Two status lamps sit on a circuit board inside a drone, about 13 mm below the roof. Their light has to show from above through a coloured window, and that window is your part.

Heights are from the drone's feet, x towards the nose. The slot in the roof runs from x −37.03 to −21.7 on the centre line and is 4.66 mm wide, with a round rear end. The roof is 1.25 mm thick there, slightly crowned across, and climbs from about z 49.4 to 50.4 along the slot. The outside must be flush with it.

A socket's collar stands directly in front of the slot, from x −21.55, and leaves no room under the roof on that side. The window goes in from inside before the body is closed. Fingers will press on it, and it mustn't fall out or be pushed in. Make 100,000 a year.

The window must pass light and resist a finger, so I take tinted polycarbonate, injection moulded.

A plug 4.6 mm wide fills the slot with 0.03 mm a side, which hides the joint. Its top repeats the roof's own surface, crown and climb included, so it lies flush along its whole length.

Under the roof a flange 1 mm thick reaches 1 mm past the slot at both sides and at the rear. It stops the window from coming out and gives an area for glue, which holds it against a push from above. At the front there is no flange, because the collar stands there; the plug simply ends square.

The underside follows the roof too. The window is therefore an even 2.25 mm thick in the middle, which keeps the tint even and avoids sink marks.

The model, in CadQuery:

```python
"""Blue strip."""

import cadquery as cq

WALL = 1.2
FRONT_SEAM_Z = 41.5
ABOVE_ROOF_Z = 53
ROOF = [(-63, 46.5, (7.0, 0.2), (12.0, 0.5), (12.9, 2.3), 0.20),
        (-49, 48.3, (8.0, 0.2), (12.2, 0.7), (13.1, 2.6), 0.18),
        (-35, 49.6, (10.3, 0.3), (12.8, 1.1), (13.7, 2.7), 0.19),
        (-21, 50.4, (11.8, 0.5), (13.8, 1.6), (14.7, 2.3), 0.22),
        (-7, 50.9, (12.4, 0.6), (14.2, 1.7), (15.1, 2.3), 0.25),
        (7, 51.0, (12.4, 0.6), (14.1, 1.8), (14.9, 2.5), 0.28),
        (21, 50.9, (12.2, 0.6), (13.7, 1.9), (14.4, 2.6), 0.26),
        (35, 50.4, (11.8, 0.6), (13.2, 1.9), (13.9, 2.7), 0.24),
        (50, 49.6, (11.3, 0.6), (12.6, 1.9), (13.3, 2.7), 0.22),
        (65, 48.4, (10.6, 0.5), (11.9, 1.7), (12.6, 2.5), 0.20)]
REAR_EAR_ROOF = [(10, 38.2), (37, 34.3)]  # y, z
STRIP_X, STRIP_W, STRIP_FLANGE = (-37, -21.7), 4.6, 1.0


def closed(top, points):
    return cq.Wire.assembleEdges([top, *[cq.Edge.makeLine(a, b) for a, b in zip(points, points[1:])]])


def spine_section(row, wall):
    """The raised middle of the roof: a crowned panel, a bevel and a ridge on each side."""
    x, crown, *creases, _ = row
    panel, ridge, foot = [cq.Vector(x, y - 0.6 * wall, crown - drop - wall) for y, drop in creases] if len(creases) == 3 else []
    sunk = foot + (foot - ridge) * 0.6
    half = [panel, ridge, sunk, cq.Vector(x, sunk.y, REAR_EAR_ROOF[0][1])]
    path = half + [cq.Vector(x, -p.y, p.z) for p in reversed(half)]
    middle = cq.Vector(x, 0, crown - wall + creases[0][1])
    return closed(cq.Edge.makeBezier([path[-1], middle, panel]), path)


def roof(section, wall=0.0):
    return cq.Workplane(obj=cq.Solid.makeLoft([section(row, wall and wall + 0.05) for row in ROOF]))


def strip_plan(more=0.0):
    (x0, x1), half = STRIP_X, STRIP_W / 2 + more
    return (
        cq.Workplane("XY", origin=(x0 - more, 0, FRONT_SEAM_Z))
        .box(x1 - x0 + more, 2 * half, ABOVE_ROOF_Z - FRONT_SEAM_Z, centered=(False, True, False))
        .edges("|Z and <X")
        .fillet(half - 0.05)
    )


def make_blue_strip():
    flange = strip_plan(STRIP_FLANGE).intersect(roof(spine_section, WALL))
    strip = strip_plan().intersect(roof(spine_section))
    return flange.union(strip).cut(roof(spine_section, WALL + STRIP_FLANGE))


result = make_blue_strip()
```
